- Pushes a gripper jaw shut from a sliding crosshead, as half of a toggle.
- Turns on two hardened pins, 3.49 mm in diameter and 7.5 mm apart. Both pins are fixed in their forks.
- Both forks are 6.2 mm wide. Round the jaw's pin there is 3.15 mm of free radius. The fork's flat roof runs on at that distance for 4.2 mm toward the crosshead and ends there, and the link tips up to 12° toward it in mid-swing.
- Compression: about 590 N at every grip, 2.3 kN in a jam.
- Swings about 86° in 0.2 s, out and back ten times a minute over two shifts, with grease packed in once.
- The pin spacing sets whether the two jaws stand parallel, so a pair must match.
- 1,000 a year, fitted by hand.

Because the pins are fixed in the forks, the link itself is the bearing. Phosphor bronze runs on hardened steel with little grease and needs no separate bush.

The link is 6 mm thick, leaving 0.2 mm in the forks. Its 3.50 mm eyes, less their small lead-ins, bear 590 N / (3.5 x 5.6 mm), about 30 MPa at each grip. Round ends of 3 mm radius fit the free space and leave 1.25 mm of wall beside the pin. Between them a waist of 3.6 mm clears the fork's roof, which straight sides would strike. A jam presses 2.3 kN / (3.5 x 5.6 mm), about 117 MPa, on the eye, and puts 2.3 kN / (3.6 x 6 mm), about 106 MPa, through the waist. The walls beside the pin carry almost none of a push.

Both eyes are alike and the shape is symmetrical, so the fitter cannot put it in the wrong way round. The outline is milled, and both holes are reamed in one set-up to keep the 7.5 mm spacing equal from link to link.

The part in build123d (millimetres):

```python
"""Link."""

from build123d import *

LEAD_IN = 0.3
LINK_EYE = 3.5
LINK_L, LINK_R, LINK_T = 7.5, 3, 6
LINK_WAIST, LINK_BLEND, LINK_LEAD = 3.6, 3, 0.2  # it fits either way round and either way up


def turned(outline):
    """A solid of revolution about z, from (radius, z) corners."""
    with BuildPart(mode=Mode.PRIVATE) as solid:
        with BuildSketch(Plane.XZ):
            Polygon(*outline, align=None)
        revolve(axis=Axis.Z)
    return solid.part


def lead_ins(d, length, lead=LEAD_IN):
    """A through hole about z = 0, chamfered at both mouths."""
    r, h = d / 2, length / 2
    return turned([(0, -h), (r + lead, -h), (r, lead - h), (r, h - lead), (r + lead, h), (0, h)])


pin_hole = lead_ins(LINK_EYE, LINK_T, LINK_LEAD)
with BuildPart() as link:
    with BuildSketch() as outline:
        Rectangle(LINK_L, LINK_WAIST)
        with GridLocations(LINK_L, 0, 2, 1):
            Circle(LINK_R)
        fillet(outline.vertices().filter_by_position(Axis.X, -LINK_L / 2, LINK_L / 2), LINK_BLEND)
    extrude(amount=LINK_T / 2, both=True)
    chamfer(link.faces().filter_by(Plane.XY).edges(), LEAD_IN)
    with GridLocations(LINK_L, 0, 2, 1):
        add(pin_hole, mode=Mode.SUBTRACT)

result = link.part
```
